A pipette's digits are read through its front, and the same front has a slot for the tip ejector. This panel frames the digits and covers the slot's lower end. Levels are from the housing's foot, depths from the plunger axis.

The housing has a recess from level 6 to 85.5, 0.9 mm below its curved front. Seen from the front it is a half ellipse, 17.4 mm wide at level 84.3 and narrowing to a round end at level 6, with a flat arch 1.2 mm high on top. The recess floor has keyholes at levels 22 and 63: slots 4.7 and 2.3 mm wide and 1.9 high, which open to 6.4 and 4.0 mm wide 1.65 mm further up. The inside of that wall is about 11.4 and 12.5 mm out. A latch hole, 2.2 mm wide, has its upper edge at 75.2.

The digits need 6.6 mm by levels 29 to 58. A clear PC pane with a flange of 8.2 x 30.6 mm is joined behind, tight to wiping with ethanol. Above level 77.5 the ejector slides past, 13.55 mm out. Steamed at 121 °C; 50,000 a year.

Polycarbonate welds to the pane, which is of the same plastic, so no adhesive is needed. Whether it stands repeated steaming is to be tested.

The panel has the recess's outline and is 17.2 mm wide at its widest, which leaves 0.1 mm at each side, and follows the housing's curve. It is 1.1 mm thick: 0.9 fills the recess and 0.2 stands proud. At the top its back is 13.8 mm from the axis and clears the ejector by 0.25 mm.

Two T-shaped studs, 1.5 mm high, enter the wide parts of the keyholes and slide 1.65 mm down. Their heads reach 0.85 mm past the stems on each side and hold the panel against the wall.

A nib 0.45 mm high keeps it from sliding back. It sits at level 75, 12 mm above the upper stud, where the panel is free to bend. Its lower side is a ramp for fitting; its upper side is flat and catches the hole's edge. In the mould, lifters free the stud heads.

The part in FreeCAD (millimetres):

```python
"""Window surround."""

import math
import FreeCAD as App
import Part
from FreeCAD import Vector

GRIP = [(0, 12.4, 12.4, 12.4, 2, 2, 0, 0), (15, 13, 13.2, 13.4, 2.2, 2.1, 0, 0), (30, 13.4, 13.9, 14.2, 2.5, 2.1, 0, 0),
        (50, 13.7, 14.5, 14.5, 2.7, 2.2, 0, 0), (70, 13.8, 14.7, 14.7, 2.8, 2.3, 0, 0), (88, 13.8, 14.7, 14.7, 2.8, 2.3, 0, 0),
        (100, 13.8, 14.6, 14.7, 2.6, 2.3, 0, 0)]
WINDOW_W, WINDOW_L, WINDOW_TOP, WINDOW_ARCH, WINDOW_PROUD, WINDOW_SUNK = 17.4, 79.5, 85.5, 1.2, 0.2, 0.9
SIGHT_W = 6.6
SIGHT = (29, 58)
STUDS, STUD_H, STUD_LIP = [(2.2, 11.3, 22), (1, 12.4, 63)], 1.5, 0.85  # the surround's studs: half stem, inside of the wall, level
NIB_Z = 75
NIB_W = 1.8


def section(z, half, front, back, full_front, full_back, slope=0, droop=0, grow=0):
    """A rounded outline about the axis, which may slope and curl down behind."""
    points = []
    for k in range(24):
        t = math.radians(15 * k - 90)
        c, s = math.cos(t), math.sin(t)
        reach, full = (back + grow, full_back) if s > 0 else (front + grow, full_front)
        r = (abs(c) ** full + abs(s) ** full) ** (-1 / full)
        y = reach * r * s
        points.append(Vector((half + grow) * r * c, y, z + slope * y - droop * max(y / reach, 0) ** 4))
    curve = Part.BSplineCurve()
    curve.interpolate(Points=points[21:] + points[:21], PeriodicFlag=True, Parameters=[float(k) for k in range(25)])
    return Part.Wire([curve.toShape()])


def eased(rows):
    """The rows with their corners cut twice, so that a loft flows through them."""
    for _ in range(2):
        rows = [rows[0], *([p + f * (q - p) for p, q in zip(a, b)] for a, b in zip(rows, rows[1:]) for f in (0.25, 0.75)), rows[-1]]
    return rows


def lofted(rows, grow=0):
    return Part.makeLoft([section(*row, grow=grow) for row in eased(rows)], True, False, False, 8)


def row_at(rows, z):
    a, b = next((a, b) for a, b in zip(eased(rows), eased(rows)[1:]) if b[0] >= z)
    return [p + (q - p) * (z - a[0]) / (b[0] - a[0]) for p, q in zip(a, b)]


def prism(points, half):
    """Extrudes a polygon to both sides of its plane."""
    face = Part.Face(Part.makePolygon(points + points[:1]))
    return face.translated(half * -1).extrude(half * 2)


def window_prism(play):
    half, corner = WINDOW_W / 2 - play, WINDOW_TOP - WINDOW_ARCH
    bottom = corner - (WINDOW_L - WINDOW_ARCH - play)
    ellipse = Part.Ellipse(Vector(0, 0, bottom), Vector(half, 0, corner), Vector(0, 0, corner))
    side = Part.ArcOfEllipse(ellipse, -math.pi / 2, math.pi / 2)
    arch = Part.Arc(Vector(half, 0, corner), Vector(0, 0, WINDOW_TOP), Vector(-half, 0, corner))
    return Part.Face(Part.Wire([side.toShape(), arch.toShape()])).extrude(Vector(0, -20, 0))


def sight_prism():
    body = Part.makeBox(SIGHT_W, 20, SIGHT[1] - SIGHT[0], Vector(-SIGHT_W / 2, -20, SIGHT[0]))
    return body.makeFillet(0.8, [e for e in body.Edges if e.BoundBox.YLength > 1])


surround = window_prism(0.1).common(lofted(GRIP, WINDOW_PROUD))
surround = surround.cut(lofted(GRIP, -WINDOW_SUNK))
surround = surround.cut(sight_prism())

# Two studs slide down into keyholes, and the free top springs a nib into the wall
fixings = []
for stem, wall, z in STUDS:
    tee = [(stem, -1.7), (stem, 0), (stem + STUD_LIP, 0), (stem + STUD_LIP, 1)]
    outline = [Vector(x, y - wall, z) for x, y in tee] + [Vector(-x, y - wall, z) for x, y in reversed(tee)]
    fixings.append(prism(outline, Vector(0, 0, STUD_H / 2)))
floor = WINDOW_SUNK - row_at(GRIP, NIB_Z)[2]
nib = [Vector(0, floor + y, NIB_Z + dz) for y, dz in ((-0.3, -2), (0.45, -0.5), (0.45, 0), (-0.3, 0))]
fixings.append(prism(nib, Vector(NIB_W / 2, 0, 0)))

result = surround.fuse(fixings).removeSplitter()
Part.show(result)
```
